- Carries the two plain bushes on which a drone's sonar boom swings, and keeps the boom from rocking sideways.
- Datum: middle of a 12 mm thick aluminium hanger, on the pivot's axis. The hanger's bore is 14.
- The bushes are 8 inside, 10 outside and 10 long, including a 1 mm flange 15 across. One goes in from each end.
- The boom's fork straddles the assembly with 30.6 between its faces, and turns through 130°.
- Sideways water load: 16 N m across the pivot.
- It gets wet with fresh water and is never greased.
- One per aircraft, 40 a year.

Sixteen newton metres across a short pivot is hard on plain bushes, so I set them as far apart as the fork allows. A length of 28 mm, with two 1 mm flanges, leaves 0.6 mm of play between the fork's faces. The bushes' middles are then 20 mm apart and bear 800 N each, or 10 MPa on 8 x 10 mm. In the bare 12 mm hanger they would be 7 mm apart and bear about 41 MPa.

The sleeve is turned from 6061-T6 bar, with the 10 mm bore reamed right through, so both bushes share one axis. The outside is 14.03 mm, a light press fit in the hanger, with a 0.4 mm lead at one end.

It stands out 8 mm on each side. With 800 N acting 4 mm beyond the hanger's face, its 2 mm wall sees about 16 MPa.

CAD program (CadQuery, mm):

```python
"""Pivot sleeve. Sets the root's bushes wide apart."""

import cadquery as cq

ROOT_BUSH_OD = 10
HUB_SLEEVE_D = 14
HUB_SLEEVE_L = 28

d, end = HUB_SLEEVE_D + 0.03, HUB_SLEEVE_L / 2  # pressed into the hanger

result = (
    cq.Workplane("XY", origin=(0, 0, -end))
    .circle(d / 2)
    .circle(ROOT_BUSH_OD / 2)
    .extrude(HUB_SLEEVE_L)
    .faces(">Z")
    .edges("%CIRCLE")
    .edges(cq.selectors.RadiusNthSelector(-1))
    .chamfer(0.4)
)
```
